- Joins the saddle of an exercise bike to the tube that slides under it.
- Datum: the sliding tube's centre line at its front end. The tube is steel, 69.85 mm tall, and the stem is fixed to that end over the full height. The end has a half-round notch, 22.225 mm across, so the stem's axis stands at the datum.
- The saddle's clamp fits a 22.2 mm round pin. It is 26 mm high; its middle is 118 mm above the datum, and its axis 111 mm behind.
- The tube slides in a holder whose top is 42 mm above the datum and whose front is 40 mm behind it at the rearmost pin setting. The stem must pass over it. With the pin out, the front comes to 12 mm behind the datum, where the stem meets it and stops the slide.
- Load: 1,500 N downwards, up to 85 mm behind the clamp's axis.
- Sweat; 20,000 a year.

The saddle stands over the holder, but the stem can only start in front of it. So the stem goes up, back and up again, with both bends at 33.5 mm radius, 1.5 times the bar. The level run lies 69 mm above the datum and clears the holder by about 16 mm.

That offset makes bending the ruling load. At the lower leg the lever is 111 + 85 = 196 mm: 1,500 x 196 / 1,078 mm³ = 273 MPa in solid 22.2 mm bar, against 345 MPa for S355 over 16 mm thick. Tube with a 3 mm wall would reach 381 MPa and yield. On the inside of the lower bend, the curve raises the solid bar's stress by a third, to 363 MPa, so its skin yields slightly there at full load. The bar still holds: its whole section yields only at 345 x 1,830 mm³ = 631 Nm, 2.1 times the load's 294 Nm. The tube's, at the 355 MPa of a thin wall, would at 355 x 1,118 mm³ = 397 Nm, 1.35 times.

The straights are just long enough. The lower one covers the sliding tube's end and stands 2 mm out below it for the weld. The upper one starts under the clamp and ends 7 mm above it. One bar, two equal bends and no machining keep it cheap; chrome protects it from sweat.

CAD program (CadQuery, mm):

```python
"""Saddle stem. x points forward and z up; the origin is on the sliding tube's centre line, 105 mm behind its front end."""

import cadquery as cq

WALL = 2
POST_TUBE = (69.85, 28.575, WALL, 28.575 / 2)
SLIDER_ENDS = (-209, 105)
STEM_D, STEM_R, STEM_HIGH, STEM_TOP, SADDLE_X = 22.225, 33.5, 69, 138, -6  # 7/8 in saddle stem
POST_APEX = POST_TUBE[0] / 2

path = (
    cq.Workplane("XZ")
    .moveTo(SLIDER_ENDS[1], -POST_APEX - 2)
    .lineTo(SLIDER_ENDS[1], STEM_HIGH - STEM_R)
    .tangentArcPoint((SLIDER_ENDS[1] - STEM_R, STEM_HIGH), relative=False)
    .lineTo(SADDLE_X + STEM_R, STEM_HIGH)
    .tangentArcPoint((SADDLE_X, STEM_HIGH + STEM_R), relative=False)
    .lineTo(SADDLE_X, STEM_TOP)
)

result = (
    cq.Workplane("XY", origin=(SLIDER_ENDS[1], 0, -POST_APEX - 2))
    .circle(STEM_D / 2)
    .sweep(path)
)
```
